On the front of a server's rack ear, this housing covers and carries a small board with three push buttons and two lamps, pressed by a finger with up to 20 N, in room air of 10 to 35 °C. Taking the ear's front face and the midpoint between its two screw holes as datum, with up and outboard positive, the holes are at heights ±37.3 for 2.9 x 9.5 mm tapping screws from behind; the buttons are at 8.5, -1.5 and -11.5, the lamps at 15.5 and -18.5 and the board's 2.2 mm screws at 22.5 and -25.5, all 6 mm outboard. The board is 55 x 13 x 1.6 mm, its 3.5 mm plungers rise 8 mm from its front, its cable leaves inboard at the ear face about 3.5 mm up, the ear ends 14.3 mm outboard, and 1,000 are needed a year.

A closed box with posts, holes and screw bosses in one piece suits injection moulding, in flame-retardant PC-ABS. It is 83 x 22 x 25 mm with 2 mm walls, open at the ear and drafted 1° so that it leaves the tool.

Two bosses run from the rim to the front wall and take the ear screws. Two shorter posts hang from the front wall and stop 18 mm from the ear. The board screws against them from behind, so the plungers end at 26 mm, 1 mm proud of the face. A 20 N press pulls on the two board screws, with up to 14 N on one, and they have 4.9 mm of length in the posts.

The button holes are 4.2 mm for 3.5 mm plungers, so a slightly shifted board doesn't jam them. The lamps show through 2.5 mm holes. An 8 mm notch in the inboard rim lets the cable out without pinching it.

The part in CadQuery (millimetres):

```python
"""Control housing, open at z = 0 on the ear's face; x is up, y points inboard, and the brief's datum is at y = 3."""

import cadquery as cq

EAR_T = 1.9
LENGTH = 711
DUCT_Z = 93
POD_Y, POD_W, POD_D, POD_WALL, POD_SCREW_Y = 230, 22, 25, 2, 227
CONTROL_POD = (48, 131)
POD_INSET = 4.2
BUTTON_Z, LAMP_Z, CONTROL_SCREW_Z = (98, 88, 78), (105, 71), (112, 64)
CONTROL_X = LENGTH + EAR_T + POD_D - 8.6
PCB = 1.6
SIDES = (-1, 1)


def holes(start, end, d, spots, taper=0):
    return (
        cq.Workplane("XY", origin=(0, 0, start))
        .pushPoints(spots)
        .circle(d / 2)
        .extrude(end - start, taper=taper)
    )


def rounded_block(w, h, r, depth):
    profile = cq.Sketch().rect(w, h).vertices().fillet(r)
    return cq.Workplane("XY").placeSketch(profile).extrude(depth, taper=1)


def cable_notch(pod):
    """In the rim of an ear housing."""
    return cq.Workplane("XY").box(8, 4, 3, centered=False).translate(
        (DUCT_Z - sum(pod) / 2 - 4, POD_W / 2 - 3, 0)
    )


pod = CONTROL_POD

tall, mid, boss_y = pod[1] - pod[0], sum(pod) / 2, POD_Y - POD_SCREW_Y
bosses = [(s * (tall / 2 - POD_INSET), boss_y) for s in SIDES]
posts, seat = [(z - mid, -3) for z in CONTROL_SCREW_Z], CONTROL_X + PCB - LENGTH - EAR_T

result = (
    rounded_block(tall, POD_W, 3, POD_D)
    .faces(">Z")
    .edges()
    .fillet(1)
    .cut(rounded_block(tall - 2 * POD_WALL, POD_W - 2 * POD_WALL, 1, POD_D - POD_WALL))
    .union(holes(0, POD_D - 1, 5.9, bosses, taper=-0.6))
    .cut(holes(0, POD_D - POD_WALL, 2.5, bosses, taper=0.6))
    .cut(cable_notch(pod))
    .union(holes(seat, POD_D - 1, 4.6, posts, taper=-1))
    .cut(holes(seat, POD_D - 1.2, 1.9, posts, taper=0.6))
    .cut(holes(POD_D - POD_WALL, POD_D, 4.2, [(z - mid, -3) for z in BUTTON_Z]))
    .cut(holes(POD_D - POD_WALL, POD_D, 2.5, [(z - mid, -3) for z in LAMP_Z]))
)
```
